One shaft carries the drive wheel of a rail robot and its belt pulley. Measured from the wheel's middle, two 12 x 28 x 8 ball bearings sit at 22 to 30 mm on either side, with the wheel's 44 mm hub between their inner rings. The pulley is 21 mm wide, bore 12, and starts at 33 mm on one side; on the other side 8 mm are free beyond the bearing. Wheel and pulley are both keyed, with 4 x 4 mm keys. The wheel, 80 mm across, is pressed on with 590 N. Normal torque is 6.6 N m, but the motor's brake can put 15.6 N m through the shaft, with 610 N of belt pull. It works in damp, dusty air, and 100 are needed each year.

Everything on the shaft has a 12 mm bore, so it can be one plain diameter with a 16 mm head. The head stops against the first bearing; the rest goes on from the other end. The journal is 0.006 mm oversize, a light press for the inner rings.

The worst place is the keyseat under the wheel. Under the brake, belt and grip bend it by 5.3 + 5.1 N m, and the wheel's load by 7.7 N m across them: 13 N m in all, or 98 MPa. The torque adds 52 MPa in shear. Together that is about 130 MPa, against a yield of about 240 for stainless 303, which also turns easily and needs no coating in the damp.

Two keyseats, 2.5 mm deep, are milled in one line: 20 mm long under the wheel and 18 under the pulley. At 15.6 N m the shorter one bears 2.6 kN on 14 x 2.5 mm, or 74 MPa. The shaft is turned against the tailstock, as it is 88 mm long and slim.

The model, in FreeCAD:

```python
"""Drive shaft."""

import FreeCAD as App
import Part
from FreeCAD import Vector

JOURNAL_GRIP = 0.006
LEAD_IN = 0.5
WHEEL_BEARING = (12, 28, 8)
ARM_Y = 22
PULLEY_Y = 33
PULLEY_W = 21
KEY_W = 4
KEY_DEPTH = 2.5
KEYS = ((0, 20), (PULLEY_Y + PULLEY_W / 2, 18))  # middle along the drive shaft, length


def turned(*steps):
    """Revolves a closed outline of (diameter, z) about the z axis."""
    points = [Vector(d / 2, 0, z) for d, z in steps]
    face = Part.Face(Part.makePolygon(points + points[:1]))
    return face.revolve(Vector(0, 0, 0), Vector(0, 0, 1), 360)


def key_slot(x, middle, length):
    """A round-ended keyway along z, cut outwards from its floor at x."""
    r = KEY_W / 2
    low, high = middle - length / 2 + r, middle + length / 2 - r
    a, b = Vector(x, -r, low), Vector(x, r, low)
    c, d = Vector(x, r, high), Vector(x, -r, high)
    edges = [
        Part.Arc(a, Vector(x, 0, low - r), b).toShape(),
        Part.LineSegment(b, c).toShape(),
        Part.Arc(c, Vector(x, 0, high + r), d).toShape(),
        Part.LineSegment(d, a).toShape(),
    ]
    return Part.Face(Part.Wire(edges)).extrude(Vector(KEY_W, 0, 0))


def make_drive_shaft():
    d, width = WHEEL_BEARING[0] + JOURNAL_GRIP, WHEEL_BEARING[2]
    head, end = -ARM_Y - width, PULLEY_Y + PULLEY_W
    shaft = turned(
        (0, head - 4),
        (16 - 2 * LEAD_IN, head - 4),
        (16, head - 4 + LEAD_IN),
        (16, head - LEAD_IN),
        (16 - 2 * LEAD_IN, head),
        (d, head),
        (d, end - LEAD_IN),
        (d - 2 * LEAD_IN, end),
        (0, end),
    )
    for middle, length in KEYS:
        shaft = shaft.cut(key_slot(WHEEL_BEARING[0] / 2 - KEY_DEPTH, middle, length))
    return shaft


result = make_drive_shaft()
Part.show(result)
```
